The nose of a 14.5 x 24.2 mm cage stands in a panel opening of 16.0 x 25.7 and must ground to its edge all round, with no gap above 5 mm; this piece serves one half of the nose, from roof or floor to mid-height, and two a cage make 400,000 a year. Measured back from the mouth and in from the roof or floor, each side of the cage has a barb 1.0 long, 1.2 wide and 0.3 high at 10.2 back and 5.9 in, and a tab 1.8 long and 0.4 thick comes out at 13.5 back and 9.2 to 9.6 in, to be folded toward the roof or floor over this piece. On the floor side the board's last pins reach to 10.6 back, and on each side of the cage a flange stands 0.3 out and reaches to 12.4 back and 2.8 in, its corner rounded by 1.9. The panel comes on from the front and may be taken off again.

With 0.75 between cage and panel, the contact has to be thin and springy: phosphor bronze 0.08 thick, stamped and folded to a U in a progressive die, then nickel plated.

Ten arched fingers, 4 + 3 + 3, are rooted at the front, so an arriving panel rides up them instead of catching their tips. Their crests stand 0.98 off the cage and are pressed in 0.23. With 2.9 from root to crest, that is 3 x 110,000 x 0.04 x 0.23 / 2.9² = 360 MPa. The widest gap, round a corner, is 3.2.

A window a side snaps over the barb. Slits open to the rear let the strap slide on past the tabs, which then fold over it. A laser spot at the root of each finger welds the front band to the cage, as a pressed crest would otherwise lift the band. The band ends 10.3 behind the mouth, just ahead of the pins.

The part in FreeCAD (millimetres):

```python
"""EMI strap. The cage's mouth is at x = 61.2 and the outside of its roof or floor at z = 0; z runs toward mid-height."""

import math

import FreeCAD as App
import Part
from FreeCAD import Vector

T = 0.25
PORT_W, PORT_H = 14.0, 8.95  # SFP cage, SFF-8432
W = PORT_W + 2 * T
H = 24.2
MID, DECK = H / 2, T + PORT_H
LAP = 0.05  # play under a flange and in a slot
RELIEF, PUNCH_R = 0.3, 0.12
DECK_T, DECK_R = 0.4, 0.32
TAB_XS = (34.1, 47.7)
TAB_W = 1.8
STRAP_T, STRAP_R, STRAP_PLAY, STRAP_SEAM = 0.08, 0.2, 0.02, 0.1
STRAP_FRONT, BAND_REAR, WING_REAR, WING_Z, WING_R = 60.6, 50.9, 45.4, 5.5, 0.4
STRAP_BARB_X, STRAP_BARB_Z, STRAP_BARB = 51.0, 5.9, (1.2, 1.0)
FINGER_ROOT, FINGER_SLIT, FINGER_WINDOW = 59.3, 59.9, 54.2
FINGER_RISE, FINGER_FALL = (2.45, 28), (2.4, 12)  # length and angle of each slope
FINGER_ARCH, FINGER_TIP_R = 5.0, 0.5  # a panel opening of 16.0 x 25.7 presses each crest by about 0.25
ROOF_FINGERS, SIDE_FINGERS = (4, 3.35), (3, 3.45)  # count, pitch


def outline(*corners):
    """A face through corners (u, v) or (u, v, radius)."""
    points = [Vector(c[0], c[1], 0) for c in corners]
    bends = []
    for before, point, after, corner in zip(points[-1:] + points[:-1], points, points[1:] + points[:1], corners):
        r = sum(corner[2:])
        a, b = (before - point).normalize(), (after - point).normalize()
        half = a.getAngle(b) / 2
        middle = point + (a + b).normalize() * (r / math.sin(half) - r)
        bends.append((point + a * (r / math.tan(half)), middle, point + b * (r / math.tan(half))))
    edges = []
    for corner, (start, middle, end), following in zip(corners, bends, bends[1:] + bends[:1]):
        if sum(corner[2:]):
            edges.append(Part.Arc(start, middle, end).toShape())
        edges.append(Part.LineSegment(end, following[0]).toShape())
    return Part.Face(Part.Wire(edges))


def span(u0, u1, v0, v1, r=0):
    return outline((u0, v0, r), (u1, v0, r), (u1, v1, r), (u0, v1, r))


def bent(t, *corners):
    """The section of a sheet along its centre line; each bend is (u, v, inside radius)."""
    points = [Vector(c[0], c[1], 0) for c in corners]
    normals = [Vector(0, 0, 1).cross((b - a).normalize()) for a, b in zip(points, points[1:])]
    left, right = [], []
    for point, corner, n, m in zip(points, corners, [normals[0], *normals], [*normals, normals[-1]]):
        shift, turn = (n + m) * (t / 2 / (1 + n.dot(m))), n.cross(m).z
        left.append((point.x + shift.x, point.y + shift.y, *[r + t * (turn < 0) for r in corner[2:]]))
        right.append((point.x - shift.x, point.y - shift.y, *[r + t * (turn > 0) for r in corner[2:]]))
    return outline(*left, *reversed(right))


def channel(t, r, width, floor, rim):
    """The section of a U, width inside, from the inside of its floor to its rim."""
    u, v = (width + t) / 2, floor - t / 2
    return bent(t, (-u, rim), (-u, v, r), (u, v, r), (u, rim))


def across(face, width):
    """A face stood up in x and z, and extruded to a width centred on y = 0."""
    solid = face.extrude(Vector(0, 0, width))
    return solid.rotated(Vector(0, 0, 0), Vector(1, 0, 0), 90).translated(Vector(0, width / 2, 0))


FINGER_BANKS = {  # the inside of each face of a strap: its origin, and the turn about x that points z outward
    "middle": (Vector(0, 0, -STRAP_PLAY), 180, *ROOF_FINGERS),
    "left": (Vector(0, -W / 2 - STRAP_PLAY, MID / 2), 90, *SIDE_FINGERS),
    "right": (Vector(0, W / 2 + STRAP_PLAY, MID / 2), -90, *SIDE_FINGERS),
}


def finger(width):
    """One arched finger of a strap whose inside lies on z = 0."""
    (up, rise), (down, fall) = FINGER_RISE, FINGER_FALL
    rise, fall = math.radians(rise), math.radians(fall)
    crest = (FINGER_ROOT - up * math.cos(rise), STRAP_T / 2 + up * math.sin(rise))
    tip = (crest[0] - down * math.cos(fall), crest[1] - down * math.sin(fall))
    section = bent(
        STRAP_T,
        (FINGER_SLIT, STRAP_T / 2),
        (FINGER_ROOT, STRAP_T / 2, STRAP_R),
        (*crest, FINGER_ARCH),
        tip,
    )
    blade = across(section, width)
    tip_corners = [
        e
        for e in blade.Edges
        if abs(e.CenterOfMass.x - tip[0]) < STRAP_T and abs(e.CenterOfMass.y) > width / 4
    ]
    return blade.makeFillet(FINGER_TIP_R, tip_corners)


seam = MID - STRAP_SEAM / 2
section = channel(STRAP_T, STRAP_R, W + 2 * STRAP_PLAY, -STRAP_PLAY, seam)
section = section.rotated(Vector(0, 0, 0), Vector(1, 1, 1), 120)  # u along y, v along z
strap = section.translated(Vector(WING_REAR, 0, 0)).extrude(Vector(STRAP_FRONT - WING_REAR, 0, 0))

# outline of the wings, slit for the divider's tabs
wings = outline(
    (STRAP_FRONT, -T),
    (STRAP_FRONT, seam),
    (WING_REAR, seam, WING_R),
    (WING_REAR, WING_Z),
    (BAND_REAR, 2 * STRAP_R),
    (BAND_REAR, -T),
)
slit = span(WING_REAR, TAB_XS[1] + TAB_W / 2 + LAP, DECK - DECK_R, DECK + DECK_T + 3 * LAP)
strap = strap.common(across(wings, 2 * W))
strap = strap.cut(across(slit, 2 * W))

# the windows by which the wings snap over the barbs of the shell
barb_width, barb_length = STRAP_BARB
length, height = barb_length + 2 * LAP, barb_width + 4 * LAP
strap = strap.cut(
    Part.makeBox(length, 2 * W, height, Vector(STRAP_BARB_X - length / 2, -W, STRAP_BARB_Z - height / 2))
)

for origin, angle, count, pitch in FINGER_BANKS.values():
    half = (count * pitch + RELIEF) / 2
    opening = span(FINGER_WINDOW, FINGER_SLIT, -half, half, PUNCH_R).extrude(Vector(0, 0, STRAP_T))
    strap = strap.cut(opening.rotated(Vector(0, 0, 0), Vector(1, 0, 0), angle).translated(origin))
    spring = finger(pitch - RELIEF)
    springs = [spring.translated(Vector(0, (i - (count - 1) / 2) * pitch, 0)) for i in range(count)]
    strap = strap.fuse([s.rotated(Vector(0, 0, 0), Vector(1, 0, 0), angle).translated(origin) for s in springs])

result = strap.removeSplitter()
Part.show(result)
```
